A robot's 20 mm tool shaft slides up and down, and at each end of its stroke a steel collar on the shaft, 12 mm high, would strike the end of a steel nut. One of these goes between them at each end: two an arm, 1,000 a year. The collars are 40 mm across at the lower end and 36 at the upper; both nut faces are rings from 20.1 to 38 mm. The upper one also works inside a round opening of 42 mm. Shaft and load come to 5.8 kg and arrive at 250 mm/s when someone is teaching the robot. The upper nut turns to drive them, 20 mm a turn; with its pulleys, belt and motor it has an inertia of about 7 x 10⁻⁵ kg m², and it can press with 460 N. The shaft is greased, and the piece must stay with its collar without slipping down.

At teaching speed shaft and load bring ½ x 5.8 x 0.25² = 0.18 J. The nut then turns at 2π x 0.25 / 0.02 = 79 rad/s, and the drive adds ½ x 7 x 10⁻⁵ x 79² = 0.22 J, so the blow is 0.40 J. A plain rubber ring takes that. NBR is chosen because it stands the shaft's grease.

The ring is 6 mm thick and 36 mm across. That matches the smaller collar, so it is backed over its whole face, and it leaves 3 mm all round in the 42 mm opening. With some 700 mm² of rubber and a modulus of about 8 MPa, its stiffness is 8 x 700 / 6 = 930 N/mm. It should give roughly 0.9 mm, or 1.5 mm if the motor presses on with its full 460 N; this is to be tested.

The hole is 19.5 mm, half a millimetre under the shaft, so the ring is stretched on and grips by itself without glue.

Both ends use the same flat ring, cut from 6 mm sheet on a steel-rule die. That tool costs little, and a worn ring is replaced by taking off its collar and whatever sits beyond that on the shaft.

The part in CadQuery (millimetres):

```python
"""Bumper."""

import cadquery as cq

QUILL_D = 20
BUMPER_D, BUMPER_H, BUMPER_GRIP = 36, 6, 0.5

result = (
    cq.Workplane("XY")
    .circle(BUMPER_D / 2)
    .circle((QUILL_D - BUMPER_GRIP) / 2)
    .extrude(BUMPER_H)
)
```
